Background: each motor of a micro quadcopter is held in a ring at the end of an arm. The part between them must hold the motor upright, keep its vibration from the camera, and give way in a crash.

- Ring: 1.6 mm thick, bore 11 mm, 14.4 mm outside, with five lugs out to 16 mm.
- Motor: a smooth steel can, 8.5 mm in diameter and 20 mm long. The ring's underside lies 4.0 mm above the can's base.
- A cap covers the lowest 1.8 mm of the can. Leads pass under the arm.
- Thrust 0.35 N upwards; torque 1.7 mN m, or 5 mN m if the rotor is blocked.
- The motor goes in and out by hand, without glue.
- Traces of bearing oil, damp, 60 °C in storage.
- 40,000 a year.

Grip, damping and slip in a crash all point to rubber squeezed between can and ring. I choose nitrile, because bearing oil may reach it. It is pressed in a shut mould, where a split middle plate forms the groove.

The bore is 8.1 mm, 0.4 mm under the can. The 1.45 mm wall in the ring is then squeezed to 1.25 mm, or 14%. A blocked rotor asks for 5 / 4.25 = 1.2 N of friction at the can's surface.

The rubber holds the can over 5 mm of height, far more than the ring's 1.6 mm, which keeps the motor upright. The upper flange is 16.2 mm across and covers the lugs, with its rim relieved by 0.3 mm so that it seats on the ring itself. The lower skirt is only 13.4 mm across and thins to 0.5 mm at its rim, so it can be worked through the 11 mm bore. It hangs 1.2 mm down and clears the cap by 1 mm. Chamfers of 0.3 mm lead the can in.

The model, in FreeCAD:

```python
"""Grommet. z = 0 is the underside of the arm's ring."""

import FreeCAD as App
import Part
from FreeCAD import Vector

PLATE_T = 1.6
RING_D, RING_BORE = 14.4, 11
GROMMET_D, GROMMET_BORE, GROMMET_TOP_D = 16.2, 8.1, 10
GROMMET_RIM, GROMMET_H, GROMMET_CROWN, GROMMET_RELIEF = 0.8, 2.8, 0.3, 0.3
SKIRT_D, SKIRT_RIM, SKIRT_H = 13.4, 0.5, 1.2
BORE_CHAMFER = 0.3

bore, neck, top = GROMMET_BORE / 2, RING_BORE / 2, PLATE_T + GROMMET_H
rim, crest = Vector(GROMMET_D / 2, 0, PLATE_T + GROMMET_RIM), Vector(GROMMET_TOP_D / 2, 0, top)

outline = Part.makePolygon([
    crest,
    Vector(bore + BORE_CHAMFER, 0, top),
    Vector(bore, 0, top - BORE_CHAMFER),
    Vector(bore, 0, -SKIRT_H + BORE_CHAMFER),
    Vector(bore + BORE_CHAMFER, 0, -SKIRT_H),
    Vector(GROMMET_TOP_D / 2, 0, -SKIRT_H),
    Vector(SKIRT_D / 2, 0, -SKIRT_RIM),
    Vector(SKIRT_D / 2, 0, 0),
    Vector(neck, 0, 0),
    Vector(neck, 0, PLATE_T),
    Vector(RING_D / 2, 0, PLATE_T),
    Vector(GROMMET_D / 2, 0, PLATE_T + GROMMET_RELIEF),
    rim,
])

# the crown bulges outwards from the chord between rim and crest
chord = crest - rim
outward = Vector(chord.z, 0, -chord.x).normalize()
crown = Part.Arc(rim, (rim + crest) * 0.5 + outward * GROMMET_CROWN, crest).toShape()

section = Part.Face(Part.Wire(outline.Edges + [crown]))
result = section.revolve(Vector(0, 0, 0), Vector(0, 0, 1), 360)
Part.show(result)
```
